Seven electrical pins pass through the end plate of a vacuum tube, each inside a small alumina sleeve. This part joins one sleeve to the plate, gas-tight.

- Plate: 304L, 2.2 mm thick, with a 3.0 mm hole. Its air face is the datum.
- Sleeve: 2.94 mm outside over its metal coating, 4.2 mm long, on the air side, with its far end 5.4 mm above the datum. At least 2.5 mm of its length must stay bare.
- Pin: 1.0 mm, on the hole's axis, up to 180 V from the plate.
- Nearest neighbouring hole: 5.56 mm between centres.
- Both joints must be free of polymers, bear 200 °C bakes and survive the cooling after they are made.
- Gas at 0.9 MPa pushes outwards with 6.4 N.

The yearly need is 14,000.

Steel shrinks far more than alumina after brazing, so the part has to stand between them. Kovar shrinks nearly as the ceramic does. I turn it from bar and braze both ends with silver-copper.

The foot, 2.94 mm across, enters the plate's hole by 1.5 mm with a 0.03 mm gap for the braze. A 3.7 mm shoulder stops it on the air face. Gas pressure shears that joint at only 6.4 / (π x 2.94 x 1.5) = 0.46 MPa.

Above the plate comes a neck 1.2 mm high, which keeps the steel's shrinkage away from the ceramic. On top is a cup of 3.0 mm bore, 1.2 mm deep, with a wall of only 0.35 mm that can yield a little. The sleeve stands on the cup's floor, which sets its height, and 3 mm of it stays bare.

The 2.3 mm bore leaves 0.65 mm round the pin.

The model, in build123d:

```python
"""Eyelet. Its neck keeps the steel's shrinkage from the cup, which shrinks as the ceramic does."""

from build123d import *

ON_Z0 = (Align.CENTER, Align.CENTER, Align.MIN)
UNDER_Z0 = (Align.CENTER, Align.CENTER, Align.MAX)
SEAL_HOLE = 3
BRAZE_PLAY = 0.06
EYELET_D, EYELET_BORE, EYELET_FOOT, EYELET_NECK, EYELET_CUP = 3.7, 2.3, 1.5, 1.2, 1.2

with BuildPart() as eyelet:
    Cylinder(EYELET_D / 2, EYELET_NECK + EYELET_CUP, align=ON_Z0)
    Cylinder((SEAL_HOLE - BRAZE_PLAY) / 2, EYELET_FOOT, align=UNDER_Z0)
    with Locations((0, 0, EYELET_NECK + EYELET_CUP)):
        CounterBoreHole(EYELET_BORE / 2, SEAL_HOLE / 2, EYELET_CUP)

result = eyelet.part
```
